Three times a year we bond a motor rotor onto a spindle. It needs a cap that holds it down on its shoulder while the adhesive cures, and afterwards as a safeguard.

Take the rotor's top face as datum:
- The rotor's bore is 14 mm, with a 0.5 mm chamfer. Its outside is 31.2 mm.
- The spindle ends 0.5 mm below the datum. In its end is a recess Ø9.2 and 1.5 mm deep, with an M4 thread in the middle.
- A fixed circuit board surrounds the place from 1 to 2 mm above the datum. Its hole is 19.5 mm.

The cap turns with the rotor at up to 30°/s, between −15 and +25 °C. It must press on the rotor, never on the spindle.

The board's hole limits the cap to less than 19.5 mm across. I make it Ø18, which leaves 0.75 mm all round and still covers 1.5 mm of rotor face beyond the chamfer.

The disc is 2 mm thick, level with the board's top. An M4 countersunk head needs a cone 2.23 mm deep, more than the disc has. The Ø9 pilot below adds 1.5 mm, so the cone ends in solid metal and the head lies flush. The pilot also centres the cap in the spindle's recess.

The pilot stops 0.5 mm above the recess's floor, and the disc stands 0.5 mm above the spindle's end. All the clamping force therefore goes into the rotor.

Stainless 303 turns cleanly and needs no coating. The cap is made from bar, parted off, then faced and countersunk.

CAD program (OpenSCAD, mm):

```openscad
// Rotor cap, pilot down. The rotor's top face, the brief's datum, is at z = 7.5.

$fn = 96;

SCREW_D = 4;
CLEAR = 4.5;
SUNK_HEAD = 2.24;  // ISO 10642, in diameters
EDGE = 0.3;
STATOR_TOP = 8.5;
ROTOR_TOP = 7.5;
CAP_R = 9;
CAP_PILOT_R = 4.5;
CAP_PILOT = 1.5;
BOARD_T = 1;
BOARD_TOP = STATOR_TOP + BOARD_T;

module half_section() {
    bore_r = CLEAR / 2;
    sink = (SCREW_D * SUNK_HEAD - CLEAR) / 2;
    pilot_end = ROTOR_TOP - CAP_PILOT;

    polygon([
        [bore_r, BOARD_TOP - sink],
        [bore_r + sink, BOARD_TOP],
        [CAP_R - EDGE, BOARD_TOP],
        [CAP_R, BOARD_TOP - EDGE],
        [CAP_R, ROTOR_TOP],
        [CAP_PILOT_R, ROTOR_TOP],
        [CAP_PILOT_R, pilot_end + EDGE],
        [CAP_PILOT_R - EDGE, pilot_end],
        [bore_r, pilot_end]
    ]);
}

module cap() {
    rotate_extrude() half_section();
}

cap();
```
